A four-pole motor switch makes and breaks its current between small contact tips, two facing each other at every break. One design should serve both sides.

- Quantity: sixteen in each switch, 800,000 a year.
- Duty: 16 A continuous at 400 V, 50 Hz, and switching a motor of about 9 A, with a short arc at each opening.
- Contact force: 2.4 N a pair. The tips must not need more to carry the current.
- Moving side: sits on a copper bridge 5.2 mm wide.
- Fixed side: sits on a brass strip 6.3 mm wide. Its flat ends 2 mm from the tip's centre, where a bend begins.
- Spacing: with the switch open, bridge and strip are 5.0 mm apart face to face, and at least 3 mm of that must remain as open gap.
- The contacts are closed by hand, without snap action, so they may meet slowly.

At 2.4 N a bare copper or brass face would oxidise and run hot, and slow closing adds arcing. Silver-nickel keeps a low resistance at small force and resists welding better than pure silver. It is made from powder, so each tip is pressed to shape and sintered, with no costly silver cut away as scrap.

The spacing sets the thickness. Of the 5.0 mm between bridge and strip, 3 mm must stay open, which leaves 1 mm for each tip.

The disc is 5 mm across, nearly the full width of the 5.2 mm bridge, to give the arc as much face as possible. On the strip only 2 mm from the centre is flat on the bend's side. The back is therefore relieved by 0.2 mm at the rim and bears on a 4 mm circle, so the weld lies wholly on flat metal.

The front edge is rounded by 0.4 mm. As the tip is round, it can be welded on at any angle, and the same piece fits both sides.

The part in CadQuery (millimetres):

```python
"""Contact tip. Its back is relieved, so that the weld lies on the flat of the fixed contact."""

import cadquery as cq

TIP_D, TIP_T = 5, 1
TAB_X = 3
TAB_BEND = 1


def turned(*points):
    """A section of (radius, z), revolved."""
    return cq.Workplane("XZ").polyline(points).close().revolve(360, (0, 0, 0), (0, 1, 0))


tip = turned((0, 0), (TAB_X - TAB_BEND, 0), (TIP_D / 2, 0.2), (TIP_D / 2, TIP_T), (0, TIP_T))
tip = tip.faces(">Z").edges().fillet(0.4)

result = tip
```
